- The crawler's half of a sealed cable connector, which also carries the cable's pull: 4.4 kN.
- Datum: the hinge axis of the yoke that holds it; distances run along the cable.
- Yoke: threaded bore M26 × 1.5, from 10 to 20.
- Mating plug: spigot 21.97 across with an O-ring at 43.5, from 28.2 to a shoulder at 46. A nut M30 × 1.5 draws it home; the nut starts at 37.5.
- A key pin of 2.5 mm, 9.3 from the centre, stands up to 40.
- Seven-pin insert, 14 across, from 20 to 28, wired from behind and potted.
- A wire hoop arches over at 30, its inside 20.5 from the centre. A hook must pass under it.
- Flooded to 5 m. Yearly need: 150.

Everything here but the key's hole shares one axis, so it is turned from 316 bar, which stands sewage and repeated coupling. The key's hole, 9.3 mm off the axis, is drilled.

One end carries 7 mm of M26 thread, and a 36 mm shoulder seats on the yoke. The other end is a 22 mm socket, 18 mm deep, with M30 thread outside. The socket's smooth bore is also the O-ring's sealing face, with a chamfer to lead the ring in.

Under the hoop I neck the barrel to 29 mm over a length of 10. That gives a hook 6 mm of room; at the full 36 mm there would be only 2.5. The weakest ring of metal is the relief behind the M30 thread, 27.8 outside and 22 inside: 4,400 / 227 = 19 MPa.

The key sits in a press-fit hole, 7 mm deep in the socket's floor. A 14 mm bore takes the insert and its potting.

The model, in FreeCAD:

```python
"""Tether barrel."""

import FreeCAD as App
import Part
from FreeCAD import Vector

Z = Vector(0, 0, 1)
PRESS = 0.02
YOKE_R = 18
YOKE_WEB = 10
YOKE_END = 20
BAIL_X = 30


def chamfered(section):
    """The corners of a half section in the XZ plane, with its chamfers cut."""
    corners, points = [Vector(p[0] / 2, 0, p[1]) for p in section], []
    for i, p in enumerate(section):
        here, ends = corners[i], (corners[i - 1], corners[(i + 1) % len(corners)])
        points += [here + (end - here).normalize() * p[2] for end in ends] if len(p) > 2 else [here]
    return points


def turn(section):
    """Revolves a half section."""
    points = chamfered(section)
    half = Part.Face(Part.makePolygon(points + [points[0]]))
    return half.revolve(Vector(0, 0, 0), Z, 360)


SOCKET_FLOOR = 28
BARREL_END = 37
SOCKET_MOUTH = 46
KEY_R = 9.3
INSERT_D = 14
KEY_D = 2.5
BARREL_WAIST = [(2 * YOKE_R, BAIL_X - 5, 1.5), (29, BAIL_X - 5), (29, BAIL_X + 5), (2 * YOKE_R, BAIL_X + 5, 1)]  # room for the hook under the bail
TETHER_BARREL = [(INSERT_D, YOKE_WEB + 0.5, 1.5), (26, YOKE_WEB + 0.5, 1), (26, YOKE_END - 2.5), (23.8, YOKE_END - 2.5), (23.8, YOKE_END), (2 * YOKE_R, YOKE_END, 1), *BARREL_WAIST, (2 * YOKE_R, BARREL_END, 0.5),
                 (27.8, BARREL_END), (27.8, BARREL_END + 2.5), (30, BARREL_END + 2.5), (30, SOCKET_MOUTH, 1), (22, SOCKET_MOUTH, 0.8), (22, SOCKET_FLOOR), (INSERT_D, SOCKET_FLOOR, 0.3)]


def make_tether_barrel():
    """The crawler's half of the connector; the pigtail is potted in behind its pins."""
    part = turn(TETHER_BARREL)
    key_hole = Part.makeCylinder((KEY_D - PRESS) / 2, 7, Vector(KEY_R, 0, SOCKET_FLOOR - 7))
    return part.cut(key_hole)


result = make_tether_barrel()
Part.show(result)
```
